Tailor's shears need a finger-side handle, 120,000 a year, for damp workrooms and sweaty hands. With the shears shut, the origin is on the pivot axis in the blades' sliding plane, x runs to the hand, y to the thumb, and the handle holds a 3 mm steel blade below z = 0 whose 18 mm wide tang ends at x = 19, with 6 mm holes at (-10, 0) and (12, -1) countersunk to 7.4 mm at z = 0, and only steel may rub there. A 6.9 mm pivot post ends at z = -3, drawn down by an M5 screw over two washers, each 10 mm across and 1 mm thick, that finish level at z = -6.5; three fingers (55 by 20 mm) pull with 150 N at x = 94, the thumb handle's stop lands at y = 26.5, z = 0.6, x = 92.5 to 99.5, and nothing may hang below y = -15.

The bent grip and the blade's seat come in one piece as a zinc die casting, buffed, copper plated and lacquered.

The tang lies in a pocket with 0.4 mm of play, and four ribs that crush by 0.04 mm aim it. Two cast studs are staked into its countersinks. The rear one is a diamond, to allow for hole spacing; it takes 150 × 104 / 22 = 709 N, about 31 MPa, if the ribs carry nothing. Studs and front feet stay 0.2 mm below the sliding plane, and the rest of the block's face 0.6 mm, so the coating doesn't rub.

A 7.6 mm recess leaves 0.5 mm beyond the post's end, so the screw can draw the halves together. The washers sit in a 10.8 mm seat.

The loop opens about 68 by 24 mm. Its bar is straight where the stop lands and 13 mm high; the parting climbs to run near the bar's mid-height. The heel is flat, level with the block's side at y = -13.5.

CAD program (FreeCAD, mm):

```python
"""Finger handle."""

import math
import FreeCAD as App
import Part
from FreeCAD import Vector

BLADE_T = 3
HALF_W = 13.5  # of the blade's root and of the blocks
FRONT_X = -14  # front of the blocks
TANG_W, TANG_END_X, TANG_R, TANG_ROOT_R = 18, 19, 8, 1.5
STUDS = [(-10, 0), (12, 1)]  # one is off the middle, so that a blade fits one way up only
STUD_D, STUD_SINK_D, STUD_ROOT = 6, 7.4, 0.4  # hole, its countersink, and its chamfer over the stud's root
SEAT_PLAY = 0.4  # of the pocket round the tang, and the radius in its corners
BLOCK_H, BLOCK_CORNER_R, BLOCK_EDGE_R = 6.5, 1, 0.5
FACE_Z = 0.6  # inner face of a block, and the parting of its die
FOOT_L, FOOT_W = 3, 2.5
RIDE = 0.2  # the steel stands so far above the feet and the studs
DRAFT = 3
FINGER_REAR = [(28.5, -HALF_W), (35, -3), (19, HALF_W)]
FINGER_NECK_R = 3
RIB_L, RIB_PITCH, RIB_BITE, RIB_LEAD = 6, 17, 0.04, 0.3
DIAMOND_RELIEF, DIAMOND_ANGLE = 0.6, 30
BAR_Y = 26.5  # the straight side of the finger loop, on which the spur lands
FOLD_FROM, FOLD_TO, FOLD_ANGLE = (35.5, 4.5), (136.5, 14.5), 11  # beyond this line the finger loop's parting slopes up with its bar
FINGER_GRIP = dict(
    root=(33, -13, 4.5),
    web=[(51, 23, 3), (42.5, 15, 2.5), (*FOLD_FROM, 1.5), (30.5, -5, 1.2), (27.5, -13, 1.5), (29.5, -18, 1.5), (35, -17.5, 1.5),
         (39, -12, 3), (45, -6, 4), (53, -3.5, 4), (64, -5, 3.5)],
    front=[(60.5, 10.5, 4), (65.5, 4, 3.5)],
    ring=[(75, -8.5, 76, -0.5, 4, 0.5), (87, -12, 88, -3.5, 4, 0.5), (99, -HALF_W, 99, -4, 4, 0.5), (112, -11, 110, -2, 4, 0.5),
          (123.5, -4.5, 119.5, 2, 4, 0.5), (132, 5.5, 126, 8.5, 4, 0.5), (*FOLD_TO, 128.5, 13.5, 4, 0.5), (137.5, 18.5, 128.5, 15.5, 4, 0.5),
          (134, 21, 127, 17.5, 4.5, 0.45), (123.5, 25, 121, 19.5, 6.5, 0.4), (110, BAR_Y, 110, 20, 8.5, 0.35),
          (97, BAR_Y, 97, 20, 9, 0.35), (84, BAR_Y, 84, 20, 9, 0.35), (71, BAR_Y, 71, 20, 8.5, 0.35), (60, 26, 62.5, 16, 8.5, 0.35)],
    fold=FOLD_ANGLE)
UNDERSIDE = 4  # the grips are no deeper than this below the parting
WEB_T = 8.2  # the webs are solid, and so thick at most: under a high top they are shallower
LAND = 0.16  # share of the ring's width that is flat on top
SLOPE = 0.06  # share of the rounding that is a straight slope, for draft
CLEAR_D, POST_ROOM_D, POST_ROOM_H = 5.5, 7.6, 0.5  # in the finger block: the screw's hole, and room past the post's end
THRUST_D = 10
THRUST_T = 1
THRUST_SEAT_D, THRUST_Z = THRUST_D + 2 * SEAT_PLAY, BLOCK_H - 2 * THRUST_T  # both lie sunk in the finger block


def rounded_outline(corners, z, grow=0):
    """A wire at height z from corners x, y, radius, given anticlockwise, and grown all round."""
    points = [Vector(x, y, z) for x, y, _ in corners]
    arcs = []
    for before, point, after, (_, _, radius) in zip(points[-1:] + points[:-1], points, points[1:] + points[:1], corners):
        way_in, way_out = (point - before).normalize(), (after - point).normalize()
        half_turn = way_in.getAngle(way_out) / 2
        to_centre = (way_out - way_in).normalize()
        growth = grow if way_in.cross(way_out).z > 0 else -grow
        radius += growth
        corner = point - to_centre * (growth / math.cos(half_turn))
        reach = radius * math.tan(half_turn)
        arcs.append(Part.Arc(
            corner - way_in * reach,
            corner + to_centre * (radius / math.cos(half_turn) - radius),
            corner + way_out * reach))
    edges = []
    for arc, following in zip(arcs, arcs[1:] + arcs[:1]):
        edges += [arc.toShape(), Part.LineSegment(arc.EndPoint, following.StartPoint).toShape()]
    return Part.Wire(edges)


def rounded_rectangle(x, y, length, width, radius):
    """The corners of a rectangle round x, y."""
    return [(x + i * length / 2, y + j * width / 2, radius) for i, j in ((-1, -1), (1, -1), (1, 1), (-1, 1))]


def drafted(corners, start, end, taper):
    """A solid from its outline at height start to height end, where it is narrower."""
    shrink = abs(end - start) * math.tan(math.radians(taper))
    return Part.makeLoft([rounded_outline(corners, start), rounded_outline(corners, end, -shrink)], True, True)


def edges_at(shape, z):
    """The edges that lie at height z."""
    return [edge for edge in shape.Edges if all(abs(v.Z - z) < 1e-5 for v in edge.Vertexes)]


def run(points):
    """Distance of each point along the line through them, seen from above."""
    distances = [0.0]
    for a, b in zip(points, points[1:]):
        distances.append(distances[-1] + math.hypot(b.x - a.x, b.y - a.y))
    return distances


def heading(before, point, after):
    """Direction of the arc through three points, at the middle one."""
    return sum((step / step.Length**2 for step in (point - before, after - point)), Vector())


def spline(points, tangents, parameters):
    """The cubic curve through points at these parameters, with both end tangents given in full length."""
    steps = [b - a for a, b in zip(parameters, parameters[1:])]
    slopes = [(b - a) / step for a, b, step in zip(points, points[1:], steps)]
    inside = range(1, len(steps))
    # The tangents at the inner points make the curvature continuous
    ways, shares = [tangents[0]], [0.0]
    for k in inside:
        pivot = 2 * (steps[k - 1] + steps[k]) - steps[k] * shares[-1]
        ways.append(((slopes[k - 1] * steps[k] + slopes[k] * steps[k - 1]) * 3 - ways[-1] * steps[k]) / pivot)
        shares.append(steps[k - 1] / pivot)
    ways.append(tangents[1])
    for k in reversed(inside):
        ways[k] = ways[k] - ways[k + 1] * shares[k]
    poles = [
        points[0], points[0] + ways[0] * (steps[0] / 3),
        *(points[k] + ways[k] * (steps[k] / 3) + ((ways[k] + ways[k + 1]) / 3 - slopes[k]) * steps[k - 1] for k in inside),
        points[-1] - ways[-1] * (steps[-1] / 3), points[-1]]
    curve = Part.BSplineCurve()
    curve.buildFromPolesMultsKnots(poles, [4, *(1 for _ in inside), 4], parameters, False, 3)
    return curve


def loft_sides(contours):
    """The faces between contours, each given by its curves, without the ends."""
    wires = [Part.Wire([curve.toShape() for curve in curves]) for curves in contours]
    return Part.makeLoft(wires, False, False, False, 8).Faces


def grip_skin(root, web, front, ring, side, fold=0):
    """The faces of a grip above (side 1) or below (-1) its parting, lofted through contours from the parting to the crown."""
    fold_from = Vector(*FOLD_FROM)
    fold_way = (Vector(*FOLD_TO) - fold_from).normalize()
    height = lambda h, thickness=math.inf: h if side > 0 else -min(h, UNDERSIDE, thickness - h)
    parting = lambda p: max(0, fold_way.cross(p - fold_from).z) * math.tan(math.radians(fold))
    outside, inside = [Vector(*r[:2]) for r in ring], [Vector(*r[2:4]) for r in ring]
    crown = [(a + b) / 2 + Vector(0, 0, height(r[4])) for a, b, r in zip(outside, inside, ring)]
    # The web's top is the plane through the root and both ends of the crown
    base = Vector(*root[:2], height(root[2], WEB_T))
    crown[0].z, crown[-1].z = height(ring[0][4], WEB_T), height(ring[-1][4], WEB_T)
    normal = (crown[0] - base).cross(crown[-1] - base)
    rise = lambda way: -(way.x * normal.x + way.y * normal.y) / normal.z

    def contour(rows, near, far, shares, hand, turn):
        """The curves of one closed line round the outside (hand 1) or the opening (-1), turn degrees up the rounding: the web's stretches, then the ring."""
        up = math.sin(math.radians(turn))
        inward = (1 - SLOPE) * (1 - math.cos(math.radians(turn))) + SLOPE * up
        lifted = lambda p, top: Vector(p.x, p.y, (top.z + rise(p - top)) * up + parting(p) * (1 - up))
        line = [near[-1], *(Vector(*r[:2]) for r in rows), near[0]]
        on_web = [lifted(p + Vector(0, 0, hand).cross(b - a).normalize() * (r[2] * inward), base)
                  for a, p, b, r in zip(line, line[1:], line[2:], rows)]
        on_ring = [lifted(a + (b - a) * ((share - LAND / 2) * inward), top) for a, b, share, top in zip(near, far, shares, crown)]
        path = [*on_ring[-2:], *on_web, *on_ring[:2]]
        way = lambda k, on: (lifted(path[k + 1] + heading(*path[k:k + 3]) * on, base) - path[k + 1]).normalize() * on
        ends = [0, *(k for k, p in enumerate(line) if p == fold_from), len(line) - 1]
        ring_ways = [w * (run(on_ring[end])[1] / run(crown[end])[1]) for w, end in ((way(ends[-1], 1), slice(2)), (way(0, 1), slice(-2, None)))]
        return [
            *(spline(path[a + 1:b + 2], [way(a, 1), way(b, -1)], run(line[a:b + 1])) for a, b in zip(ends, ends[1:])),
            spline(on_ring, ring_ways, run(crown))]

    turns = range(0, 91, 15)
    outer = [contour(web, outside, inside, [r[5] for r in ring], 1, turn) for turn in turns]
    inner = [contour(front, inside, outside, [1 - r[5] for r in ring], -1, turn) for turn in turns]
    (*web_out, ring_out), (web_in, ring_in) = outer[-1], inner[-1]
    web_top = Part.Face(Part.Wire([curve.toShape() for curve in (
        *web_out, Part.LineSegment(web_out[-1].EndPoint, web_in.EndPoint),
        web_in, Part.LineSegment(web_in.StartPoint, web_out[0].StartPoint))]))
    return [*loft_sides(outer), *loft_sides(inner), web_top, ring_out.makeRuledSurface(ring_in).toShape()]


def grip(rows):
    skin = Part.makeCompound(grip_skin(**rows, side=1) + grip_skin(**rows, side=-1))
    skin.sewShape()
    return Part.makeSolid(skin)


def stud(diamond):
    """A cast-on stud, from its root up: swelled in the blade's hole and spread in its countersink"""
    foot_d = STUD_D + 2 * STUD_ROOT
    head_r = STUD_SINK_D / 2 - RIDE
    length = BLADE_T - RIDE
    foot = Part.makeCone(foot_d / 2, STUD_D / 2, STUD_ROOT)
    shank = foot.fuse(Part.makeCylinder(STUD_D / 2, length - STUD_ROOT, Vector(0, 0, STUD_ROOT)))
    if diamond:
        half_w = foot_d / 2 - DIAMOND_RELIEF
        flank = [(half_w, 0), (half_w - STUD_ROOT, STUD_ROOT), (half_w - STUD_ROOT, length)]
        section = [Vector(x, -foot_d, z) for x, z in flank] + [Vector(-x, -foot_d, z) for x, z in reversed(flank)]
        slab = Part.Face(Part.makePolygon([*section, section[0]])).extrude(Vector(0, 2 * foot_d, 0))
        for angle in (-DIAMOND_ANGLE, DIAMOND_ANGLE):
            shank = shank.common(slab.rotated(Vector(), Vector(0, 0, 1), angle))
    head_h = head_r - STUD_D / 2
    head = Part.makeCone(STUD_D / 2, head_r, head_h, Vector(0, 0, length - head_h))
    return shank.fuse(head)


def block(rear):
    """A block with the seat of its blade, above the sliding plane."""
    seat_y = TANG_W / 2 + SEAT_PLAY
    outline = [(*p, BLOCK_CORNER_R) for p in [(FRONT_X, HALF_W), (FRONT_X, -HALF_W), *rear]]
    body = drafted(outline, FACE_Z, BLOCK_H, DRAFT)
    body = body.makeFillet(BLOCK_EDGE_R, edges_at(body, BLOCK_H))
    # Feet at the front corners
    foot_x, foot_y = FRONT_X + FOOT_L / 2, HALF_W - FOOT_W / 2
    feet = [drafted(rounded_rectangle(foot_x, y, FOOT_L, FOOT_W, BLOCK_CORNER_R), FACE_Z, RIDE, DRAFT) for y in (-foot_y, foot_y)]
    # Pocket for the tang, open to the front
    wall = [(TANG_END_X + SEAT_PLAY, seat_y, TANG_R), (FRONT_X + TANG_ROOT_R, seat_y, TANG_ROOT_R), (FRONT_X - 2 * TANG_ROOT_R, seat_y + 2 * TANG_ROOT_R, 1)]
    floor = [*wall, *((x, -y, r) for x, y, r in reversed(wall))]
    pocket = drafted(floor, BLADE_T, BLADE_T - BLOCK_H, -DRAFT)
    pocket = pocket.makeFillet(SEAT_PLAY, edges_at(pocket, BLADE_T))
    # Ribs, with a lead-in for the tang
    rib_y = TANG_W / 2 + BLOCK_CORNER_R - RIB_BITE
    ribs = []
    for x in (-RIB_PITCH / 2, RIB_PITCH / 2):
        for y in (-rib_y, rib_y):
            rib = Part.Face(rounded_outline(rounded_rectangle(x, y, RIB_L, 2 * BLOCK_CORNER_R, SEAT_PLAY), BLADE_T))
            rib = rib.extrude(Vector(0, 0, FACE_Z - BLADE_T))
            ribs.append(rib.makeChamfer(RIB_LEAD, edges_at(rib, FACE_Z)))
    body = body.multiFuse(feet).cut(pocket).multiFuse(ribs)
    for place, diamond in zip(STUDS, (False, True)):
        body = body.fuse(stud(diamond).rotated(Vector(), Vector(1, 0, 0), 180).translated(Vector(*place, BLADE_T)))
    return body.removeSplitter()


finger_block = block([(x, -y) for x, y in reversed(FINGER_REAR)]).rotated(Vector(), Vector(1, 0, 0), 180)
handle = grip(FINGER_GRIP).translated(Vector(0, 0, -FACE_Z)).fuse(finger_block)
# The neck runs round the block's rear walls, below the parting
neck_room = App.BoundBox(26, -15, -5, 37, 1, -0.5)
neck = [edge for edge in handle.Edges
        if all(neck_room.isInside(v.Point) for v in edge.Vertexes) and edge.CenterOfMass.z < -FACE_Z - 0.1]
handle = handle.makeFillet(FINGER_NECK_R, neck)
# The heel is flat, and flush with the block's side
lean = BLOCK_H * math.tan(math.radians(DRAFT))
heel_x = FINGER_GRIP["root"][0] - HALF_W
heel = Part.Face(Part.makePolygon([Vector(heel_x, y, z) for y, z in (
    (-HALF_W, -FACE_Z), (-HALF_W + lean, BLOCK_H - FACE_Z), (-2 * HALF_W, BLOCK_H - FACE_Z),
    (-2 * HALF_W, -BLOCK_H - FACE_Z), (-HALF_W + lean, -BLOCK_H - FACE_Z), (-HALF_W, -FACE_Z))]))
handle = handle.cut(heel.extrude(Vector(2 * HALF_W, 0, 0)))
# The screw's hole, the room for the post's end and the seat of the washers
holes = []
for d, z, depth in ((CLEAR_D, BLADE_T, -BLOCK_H), (POST_ROOM_D, BLADE_T + POST_ROOM_H, POST_ROOM_H), (THRUST_SEAT_D, THRUST_Z, -BLOCK_H)):
    end_r = d / 2 + abs(depth) * math.tan(math.radians(DRAFT))
    holes.append(Part.makeCone(d / 2, end_r, abs(depth), Vector(0, 0, -z), Vector(0, 0, depth)))
clearance, post_room, seat = holes
seat = seat.makeFillet(SEAT_PLAY, edges_at(seat, -THRUST_Z))
for hole in (clearance, post_room, seat):
    handle = handle.cut(hole)

result = handle.removeSplitter()
Part.show(result)
```
